- Two of these, above and below, hold a 77 g zoom camera in its round housing.
- Datum: the camera's front edge and its top (or bottom) face, 20.75 mm from the lens axis.
- Camera: two M2 threads in that face, 3.5 mm deep, 3.5 mm behind the front edge and 4 mm either side of the middle.
- Housing: a solid seat 7 mm behind the front edge, in a pocket 16 mm wide that ends 5.75 mm above the camera's face, its corners rounded to a radius of 2.1 mm.
- The camera goes in from the front with the brackets on it; from then on only the front is within reach. A circuit board stands 6 mm ahead of the front edge.
- A knock on the 1.6 kg head of 450 N gives the camera 22 N, 11 N a bracket.
- Dry gas. 400 a year.

The bracket has to be screwed to the camera from above and to the housing from the front, so a small block with crossing screw directions does the job. 

The block is 7 mm long, to reach from the front edge to the seat, 14 mm wide and 5.3 mm high. That leaves 1 mm on each side and 0.45 mm above in the pocket, but only 0.12 mm between the block's square outer edges and the pocket's rounded corners.

Two countersunk M2 x 8 screws go down into the camera and enter it by 2.7 mm, short of the 3.5 mm bottom. One M2 screw passes lengthwise between them, 2.75 mm above the camera's face, with 1.6 mm of metal to each neighbour. Its head stands 2 mm ahead, clear of the circuit board. At 11 N strength is no issue, so it is milled from 6061-T6 flat bar.

The part in build123d (millimetres):

```python
"""Camera bracket. Screwed to the camera's top or bottom on z = 0, then with it into the housing."""

from build123d import *

FORE = (-1, 0, 0)
AFT = (1, 0, 0)
RIGHT = (0, 1, 0)
UP = (0, 0, 1)
SIDES = (-1, 1)
CLEARANCE = {2: 2.4, 2.5: 2.9, 3: 3.4, 4: 4.5, 5: 5.5, 6: 6.6}
SUNK_HEAD = 2.24  # ISO 10642: head over thread diameter
CAMERA = (32, 41.5)
BRACKET = (7, 14, 5.3)
CAMERA_SCREWS = [(0, s * 23.5) for s in SIDES]
BRACKET_SCREWS = [(BRACKET[0] / 2, s * 4) for s in SIDES]
SINK = (Align.CENTER, Align.CENTER, Align.MAX)
CUT = Mode.SUBTRACT


def at(point, way=UP, x=None):
    """A place whose z points along way."""
    return Plane(origin=point, z_dir=way, x_dir=x or (RIGHT if way[0] else AFT)).location


def level(points, z, way=UP):
    """Places at (x, y) on a level face."""
    return [at((x, y, z), way) for x, y in points]


def bore(places, d, depth):
    with Locations(*places):
        Cylinder(d / 2, depth, align=SINK, mode=CUT)


def countersunk(places, size, depth):
    bore(places, CLEARANCE[size], depth)
    with Locations(*places):
        Cone(size / 2, SUNK_HEAD * size / 2, (SUNK_HEAD - 1) * size / 2, align=SINK, mode=CUT)


length, _, height = BRACKET
with BuildPart() as bracket:
    Box(*BRACKET, align=(Align.MIN, Align.CENTER, Align.MIN))
    countersunk(level(BRACKET_SCREWS, height), 2, height)
    bore([at((0, 0, CAMERA_SCREWS[1][1] - CAMERA[1] / 2), FORE)], CLEARANCE[2], length)

result = bracket.part
```
